A submersible's hatch is locked by dogs that can be turned from the deck or from the cabin. The spindle links the two handles through the pressure hull. Heights are from the top of its guide post.

- Post: stainless steel, 360 mm long; bore 20 mm for the top 130 mm, then 20.5.
- Dog: 15 mm thick, bore 20 mm, resting on the post. Cabin lever: the same thickness and bore, 0.3 mm below the post. Each has a 5 mm cross pin at mid-thickness.
- Seals: two O-rings, 16 mm bore and 2.5 mm cord.
- The dog pulls up with 1.5 kN, 40 mm off the axis. The sea, at 2.0 MPa, pushes the spindle in.
- It turns 90° by hand and is fitted from the deck.
- Three a year.

Stainless on stainless would gall in the post, so the spindle is phosphor bronze, turned to 19.94 mm.

The sea pushes in with 2.0 MPa × 314 mm² = 630 N. I put a 28 mm head on the deck end, above the dog. The head cannot pass the dog, so the spindle stays out even if a pin breaks. When the dog pulls up, the same head takes the load, and the lever bears under the post.

Both O-ring grooves lie in the close upper bore, 15 and 30 mm down. A 16 mm root leaves 2 mm for the 2.5 mm cord, a squeeze of a fifth. That root is also the weakest section: 1.5 kN × 40 mm / 402 mm³ = 149 MPa, and the pull itself adds 7, which drawn bronze bar stands.

Cross holes of 5 mm are reamed 7.5 mm above the datum and 367.8 below it. The lower end tapers over 3 mm to find its way in.

The model, in OpenSCAD:

```openscad
// Dog spindle.

$fn = 96;

TRUNK_RISE = 200;
DOG_POST_L = 160 + TRUNK_RISE;
DOG_SPINDLE_D = 20;
DOG_PLAY = 0.3;
DOG_T = 15;
DOG_HUB_R = 15;
DOG_PIN_D = 5;
DOG_RING = [16, 2.5];
DOG_GROOVE_W = 3.3;
DOG_SEALS = [-30, -15];  // the grooves are measured from the post's top
DOG_LEVER_Z = -DOG_POST_L - DOG_PLAY - DOG_T;
DOG_PIN_Z = [DOG_T / 2, DOG_LEVER_Z + DOG_T / 2];

function groove(z, r, root, width) =
    [[r, z], [root, z], [root, z + width], [r, z + width]];

STEM_R = DOG_SPINDLE_D / 2 - 0.03;
DOG_SPINDLE = [
    [0, DOG_LEVER_Z - 3],
    [STEM_R - 1, DOG_LEVER_Z - 3],
    [STEM_R, DOG_LEVER_Z],
    for (z = DOG_SEALS)
        each groove(z - DOG_GROOVE_W / 2, STEM_R, DOG_RING[0] / 2, DOG_GROOVE_W),
    [STEM_R, DOG_T],
    [DOG_HUB_R - 1, DOG_T],
    [DOG_HUB_R - 1, DOG_T + 4],
    [DOG_HUB_R - 2, DOG_T + 5],
    [0, DOG_T + 5]
];  // its head is on the sea's side

module pin_hole(z) {
    translate([0, DOG_SPINDLE_D / 2, z])
        rotate([90, 0, 0])
            cylinder(d = DOG_PIN_D, h = DOG_SPINDLE_D + 3);
}

difference() {
    rotate_extrude()
        polygon(DOG_SPINDLE);
    for (z = DOG_PIN_Z)
        pin_hole(z);
}
```
